A round cap closes the shoulder motor of an industrial robot, and this part seals it to the shoulder's machined end face. On the shared axis, the face has an as-cast opening of 144 mm, and the cap's rim is 168 mm across outside with a wall about 4 mm thick. Six M5 screws on a 156 mm circle, the first at 30°, pass through bosses 16 mm across inside the cap. The closed gap is to be 0.8 mm, and no metal stop sets it. Coolant mist and chips reach the joint, which must meet IP54, and the cap comes off for motor service. Production is 400 robots a year.

A flat ring does this job, since both faces are flat and the screws pull straight down on it. It is laser cut from 1 mm NBR, which resists coolant; closing the gap to 0.8 mm squeezes it by a fifth. With no stop in the joint, the screws are tightened crosswise in small steps until the gap is 0.8 mm all round, and threadlocker holds them there.

The outside is 167 mm, just within the cap's edge. The inside is 145 mm, so the rubber stops 0.5 mm short of the shoulder's nominal opening. The opening's edge is cast and can stray by about 1 mm, so a sliver of rubber may overhang it in places. This does no harm, as the seal is made farther out, under the cap's wall and round the screws. The two diameters make the ring 11 mm wide, although the cap's wall presses on only about 4 mm of it. The extra width is for the screws: their 156 mm circle runs along the middle of the ring, and each 5.5 mm hole keeps 2.75 mm of rubber on both sides. A ring as narrow as the wall would miss the screws, and would be hard to place on a vertical face.

CAD program (CadQuery, mm):

```python
"""Shoulder gasket."""

import cadquery as cq

GASKET_CUT = 1
GASKET_IN = 0.5

rim = 84
screw_hole = 5.5
pcd = 156
count = 6
start = 30


def gasket(outside, opening):
    """Flat rubber under a cover; it keeps a rim round each screw."""
    return (
        cq.Workplane("XY")
        .circle(outside)
        .circle(opening)
        .polarArray(pcd / 2, start, 360, count)
        .circle(screw_hole / 2)
        .extrude(GASKET_CUT)
    )


outside = rim - GASKET_IN

result = gasket(outside, pcd - outside)
```
